A screwdriving robot stands on a welded frame with four legs of 40 mm square steel tube. This rail joins two legs, or two side rails, and serves at every crosswise place in the stand.

- The faces it is welded between are 680 mm apart.
- At one place it carries two of the robot's rubber mounts, 25 mm across, on its top, 280 mm to each side of the middle. Allow 250 N a mount.
- Each mount has an M6 thread from below, 8 mm deep. Its screw is put in and tightened from underneath with a straight key.
- At another place it bears a shelf; allow 25 kg at mid-span.
- The robot is moved often, so joints see knocks.
- 1,000 are needed a year.

One rail for all places means one saw stop and one drilling jig, even though most rails never use their holes. I take the legs' own tube, 40 × 40 × 2 mm in S235, so that the faces lie flush and weld easily. It is sawn to 680 mm.

Strength is no issue. The section modulus is about 3,500 mm³. With 25 kg at mid-span, 245 N × 680 / 4 gives 12 MPa; a mount's 250 N, 60 mm from the end, gives about 4 MPa.

The holes follow from the mounts. At 280 mm to each side, the upper wall has a 6.6 mm hole for the M6 screw. The lower wall has an 11 mm hole beneath it, which lets the 10 mm screw head and the key pass. The head then bears inside the tube, against the upper wall, and nothing sticks out below.

The part in build123d (millimetres):

```python
"""Cross rail."""

from build123d import *

UP, DOWN, RIGHT, LEFT, BACK, FORWARD = (Vector(v) for v in ((0, 0, 1), (0, 0, -1), (1, 0, 0), (-1, 0, 0), (0, 1, 0), (0, -1, 0)))
CUT = Mode.SUBTRACT
ORIGIN = [Vector(0, 0, 0)]


def both(half, middle=0):
    """The two places half to each side of middle."""
    return (middle - half, middle + half)


def grid(xs, ys, zs):
    xs, ys, zs = (v if isinstance(v, tuple) else (v,) for v in (xs, ys, zs))
    return [Vector(x, y, z) for x in xs for y in ys for z in zs]


CLEARANCE = {3: 3.4, 4: 4.5, 5: 5.5, 6: 6.6}
COUNTERBORE = {3: 6.2, 4: 7.6, 5: 9.5, 6: 11}
HALF_W = 380
REAR_MOUNT_X = both(280)
TUBE = 40
TUBE_WALL = 2
TUBE_R = 3
CROSS_RAIL = 2 * (HALF_W - TUBE)


def along_x(sketch, span, mode=Mode.ADD):
    """Extrudes a sketch in y, z over a span of x."""
    extrude(Plane.YZ.offset(min(span)) * sketch, abs(span[1] - span[0]), dir=RIGHT, mode=mode)


def boss(d, length, points=ORIGIN, way=UP, mode=Mode.ADD):
    with Locations(*[Plane(p, z_dir=way) for p in points]):
        Cylinder(d / 2, length, align=(Align.CENTER, Align.CENTER, Align.MIN), mode=mode)


def drill(d, depth, points=ORIGIN, way=UP):
    boss(d, depth, points, way, CUT)


def clear(m, thickness, points, way):
    drill(CLEARANCE[m], thickness, points, way)


def tube_section():
    with BuildSketch() as sketch:
        RectangleRounded(TUBE, TUBE, TUBE_R)
        RectangleRounded(TUBE - 2 * TUBE_WALL, TUBE - 2 * TUBE_WALL, TUBE_R - TUBE_WALL, mode=CUT)
    return sketch.sketch


def mount_holes(xs, ys):
    """For the bolts of the robot's rubber feet, and below them for the key."""
    clear(6, TUBE_WALL, grid(xs, ys, TUBE / 2), DOWN)
    drill(COUNTERBORE[6], TUBE_WALL, grid(xs, ys, -TUBE / 2))


with BuildPart() as piece:
    along_x(tube_section(), both(CROSS_RAIL / 2))
    mount_holes(REAR_MOUNT_X, 0)

result = piece.part
```
